The drive housing of a coil inserting machine needs a lid that a fitter lifts for service. It guards gears and screws. Sizes are from the hinge pin's axis.
- Two hinges, centred 198 mm either side of the middle. Each leaf seats on the lid's outer face, 6 mm below the axis, with M4 holes 13 mm ahead of it and 20 mm either side of the hinge's centre.
- A fixed cover ends 1 mm behind the axis, flush with the lid.
- Two rails under the lid carry it when shut; their outer faces are 656 mm apart, and their long edges are rounded to 2 mm. Above the front plate's top edge they end 4 mm behind its rear face.
- Side walls are 660 mm over their outsides. The far one and a front plate, whose rear face is 542 mm ahead, end 36 mm below the axis; the near one ends 41 mm below it.
- Bridge handle, M6 at 94 mm centres, 487 mm ahead.
- Two gas springs of 100 N push on brackets welded inside, 330 mm ahead and 304 mm either side.
- Opens 80°. Dry hall. 40 a year.

The lid has to close three sides, stay flat under two gas springs and be light enough to lift. I bend it from 2 mm DC01 sheet, cut by laser and powder coated: 541 × 661 mm, about 6.4 kg.

Flanges 29 mm deep on the front and both sides stiffen it and hide the gap. They end 1 mm above front plate and far wall, and 6 mm above the near one. Inside, the side flanges are 657 mm apart, so they pass the rails with 0.5 mm on each side.

The hinge edge stays flat. It meets the fixed cover with a 2 mm seam, and a flange there would hit the rails.

The hinge screws get 6 mm holes for M4 rivet nuts, because 2 mm of sheet would hold fewer than three threads. The handle has its own threads, so it needs only two 6.6 mm clearance holes.

The model, in CadQuery:

```python
"""Lid, drawn upside down: the origin is in the middle of its outer face, z points down and x toward the hinges.

The hinge pin's axis lies at x = 271.5, z = -6.
"""

import cadquery as cq


def grid(us, vs):
    return [(u, v) for u in us for v in vs]


def both(size):
    return -size, size


SHEET = 2  # thickness t; inside bend radius 1 t
BEND = 2 * SHEET  # outside bend radius
SEAM = 2  # gap between lid and fixed cover
CLEAR = {3: 3.4, 4: 4.5, 5: 5.5, 6: 6.6, 8: 9, 10: 11, 12: 13.5, 16: 17.5}
RIVET_NUT = {4: (6, 10), 5: (7, 12), 6: (9, 15), 8: (11, 17)}  # hole and length
BODY_W = 660  # over the outsides of the side walls
HINGE_HOLE = 13
HANDLE_PITCH = 94
FRONT_T, FRONT_TOP = 30, 1455
HOOD_TOP, LID_X = 1485, -572
LID_HINGE_L = 60
LID_HINGES = both(198)
LID_HANDLE_X = -85


def flange(start, end, height):
    """A flange bent up along an outer edge of a sheet that lies on z = 0, left of the edge's direction."""
    along = cq.Vector(*end) - cq.Vector(*start)
    edge = cq.Plane(origin=(*start, 0), xDir=cq.Vector(0, 0, 1).cross(along), normal=along)
    bend = (
        cq.Workplane(edge)
        .workplane(offset=BEND)
        .moveTo(0, height)
        .lineTo(0, BEND)
        .tangentArcPoint((BEND, 0), relative=False)
        .lineTo(2 * BEND, 0)
        .lineTo(2 * BEND, SHEET)
        .lineTo(BEND, SHEET)
        .tangentArcPoint((SHEET, BEND), relative=False)
        .lineTo(SHEET, height)
        .close()
        .extrude(along.Length - 2 * BEND)
    )
    wall = (
        cq.Workplane(edge)
        .workplane(offset=SHEET + 0.2)
        .polyline([(0, BEND + 1), (SHEET, BEND + 1), (SHEET, height), (0, height)])
        .close()
        .extrude(along.Length - 2 * (SHEET + 0.2))
    )  # closes the corners
    return bend.union(wall)


def pan(length, width, height):
    """A sheet with its edges bent up; the open end at +x has no flange."""
    x, y = length / 2, width / 2
    reach = x + BEND
    sheet = cq.Workplane("XY", origin=(BEND - x, 0, 0)).box(
        length - BEND, width - 2 * BEND, SHEET, centered=(False, True, False)
    )
    corners = [(reach, y), (-x, y), (-x, -y), (reach, -y)]
    for start, end in zip(corners, corners[1:]):
        sheet = sheet.union(flange(start, end, height))
    beyond = cq.Workplane("XY", origin=(x, 0, 0)).box(BEND, width, height, centered=(False, True, False))
    return sheet.cut(beyond)


def hinge_holes(length):
    return grid([HINGE_HOLE], both(length / 2 - 10))


LID_L = -LID_X - FRONT_T - SEAM / 2


def lid_hinge_holes(length):
    return [((length + SEAM) / 2 - u, at + v) for at in LID_HINGES for u, v in hinge_holes(LID_HINGE_L)]


handle_holes = (
    cq.Workplane("XY")
    .pushPoints(grid([-LID_HANDLE_X - FRONT_T - LID_L / 2], both(HANDLE_PITCH / 2)))
    .circle(CLEAR[6] / 2)
    .extrude(SHEET)
)
rivet_nut_holes = (
    cq.Workplane("XY")
    .pushPoints(lid_hinge_holes(LID_L))
    .circle(RIVET_NUT[4][0] / 2)
    .extrude(SHEET)
)

lid = pan(LID_L, BODY_W + 1, HOOD_TOP - FRONT_TOP - 1).cut(handle_holes).cut(rivet_nut_holes)

result = lid
```
